Two identical holders keep a drone's battery from shifting, one at each end. Datum: pack centre in plan, z = 0 on the lower frame plate, +y toward this end, mm.

- Pack: 90 x 210 x 66, 2.6 kg, its underside at z = 6. In a 2 g shock it pushes with 51 N.
- It may touch only foam: at the end a pad 86 x 22, 6 thick, and at each side one 22 x 22, 4 thick. All are centred at z = 23 and squeezed by a quarter.
- Screws come up through the plate at (±22, 116).
- At one end of the pack other screw heads, 5.7 wide and 1.7 high, stand on the plate at (±33, 112).
- An upper plate lies from z = 32 to 33.5. Its opening here is 101.4 wide and ends at y = 112.2, but for a notch 56 wide in the middle at the other end of the pack.
- 600 a year.

The squeezed foam sets the inside: 90 + 2 x 3 = 96 mm wide, with the end wall's face at 105 + 4.5 = 109.5 mm. Round that runs a U-shaped wall 2.2 mm thick, whose arms reach back to y = 81 mm and give the side pads their full 22 mm.

A wall this thin would bend if only its foot held it. I make it 36 mm high, so it passes through the upper plate's opening with 0.5 mm to spare, and the plate's edge backs it, at the notched end on both sides of the notch, when the pack pushes. The same height covers the pads, which end at 34 mm.

Two bosses, 10 mm high, stand outside the end wall with 2.4 mm holes for thread-forming screws. Notches 7 mm wide and 2.2 mm high clear the neighbouring screw heads. PA12 is tough, and printing 600 a year needs no mould for the wall, bosses and notches.

CAD program (build123d, mm):

```python
"""Battery cradle. Wraps one end of the pack, with foam between; its foot is screwed to the lower plate, and the upper plate's edge backs its top."""

from build123d import *

PILOT = 2.4  # for 2.9 thread-forming screws
BOSS_D = 6.6
BATTERY = (90, 210, 66)
BATTERY_PAD_T = 6
CRADLE_WALL, CRADLE_H, CRADLE_RETURN, CRADLE_BOSS_H, CRADLE_R = 2.2, 36, 24, 10, 3  # stops each end of the pack, and keeps it off the upper plate's edge
CHEEK_PAD_T = 4
PAD_SQUEEZE = 0.25
BAY = [size + 2 * thick * (1 - PAD_SQUEEZE) for size, thick in zip(BATTERY, (CHEEK_PAD_T, BATTERY_PAD_T))]
CRADLE_FROM, CRADLE_NOTCH = BATTERY[1] / 2 - CRADLE_RETURN, (7, 2.2)  # the notches clear the other screw heads on the lower plate
CRADLE_SCREWS = [(x, 116) for x in (-22, 22)]
POST_X = 33
POST_FAR = 112
CORNER = (Align.CENTER, Align.CENTER, Align.MIN)

with BuildPart() as cradle:
    with BuildSketch():
        RectangleRounded(*(size + 2 * CRADLE_WALL for size in BAY), CRADLE_R + CRADLE_WALL)
        RectangleRounded(*BAY, CRADLE_R, mode=Mode.SUBTRACT)
    extrude(amount=CRADLE_H)
    chamfer(cradle.edges().group_by(Axis.Z)[-1], 0.7)
    split(bisect_by=Plane((0, CRADLE_FROM, 0), z_dir=(0, 1, 0)))
    with BuildSketch():
        with Locations(*CRADLE_SCREWS):
            Circle(BOSS_D / 2)
            Rectangle(BOSS_D, CRADLE_SCREWS[0][1] - BAY[1] / 2 - CRADLE_WALL / 2, align=(Align.CENTER, Align.MAX))
            Circle(PILOT / 2, mode=Mode.SUBTRACT)
    extrude(amount=CRADLE_BOSS_H)
    with Locations((-POST_X, POST_FAR), (POST_X, POST_FAR)):
        Box(CRADLE_NOTCH[0], *CRADLE_NOTCH, align=CORNER, mode=Mode.SUBTRACT)

result = cradle.part
```
